A drone's hollow arms each end in a rectangular mouth at the fuselage, 71 x 45 mm inside with 2.5 mm corner radii. I need something to close that mouth against rain and to hold three wires still, so that folding the arm doesn't tug on their connectors.

Taking the middle of the mouth as datum, two silicone power wires of 7.5 mm outside diameter pass at 5.5 mm either side and 8 mm below it. A 4 mm signal lead passes through the middle. The wires are threaded before their connectors go on. It must go in by hand, without screws or glue, and come out again for repairs. The arm has its own drain, so it needn't hold water under pressure. Quantity: 400 a year.

A soft plug can seal the mouth and grip the wires in one piece, so this is 5 mm EPDM sheet, which stands rain and sunlight. The laser cuts it to shape; 400 a year of a flat part don't justify a mould.

The outline is 71.6 x 45.6 mm, 0.3 mm over the mouth on every side. That squeeze holds the bung in place by friction and also closes the holes onto the wires. The holes are therefore cut at the wires' own diameters, 7.5 and 4 mm, which keeps threading easy before the bung is pushed home.

Between the two power wires 3.5 mm of rubber remains, and about 4 mm between each of them and the signal lead. The holes need no slits, because the connectors are fitted afterwards.

CAD program (OpenSCAD, mm):

```openscad
// Root bung.

$fn = 96;

ROOT_H = 50;
ROOT_WALL = 2.5;
ROOT_ROWS = [[238, 76, 5], [268, 73, 8], [298, 66, 13], [328, 56, 20], [358, 50, 24]];  // place, width, corner radius

// the arm's wires, and the rubber bungs that grip them
POWER_D = 7.5;
SIGNAL_D = 4;
POWER_Z = -8;
SIGNAL_Z = 0;
BUNG_T = 5;
BUNG_SQUEEZE = 0.6;
POLE = 5.5;

wide = ROOT_ROWS[0][1];
radius = ROOT_ROWS[0][2];
inset = ROOT_WALL - BUNG_SQUEEZE / 2;

module discs(points, diameter) {
    for (p = points)
        translate(p) circle(d = diameter);
}

module plan() {
    offset(r = radius - inset)
        square([wide - 2 * radius, ROOT_H - 2 * radius], center = true);
}

// Pressed into a bore, it shuts out the rain and grips the arm's three wires.
module bung() {
    linear_extrude(BUNG_T)
        difference() {
            children();
            discs([[-POLE, POWER_Z], [POLE, POWER_Z]], POWER_D);
            discs([[0, SIGNAL_Z]], SIGNAL_D);
        }
}

bung() plan();
```
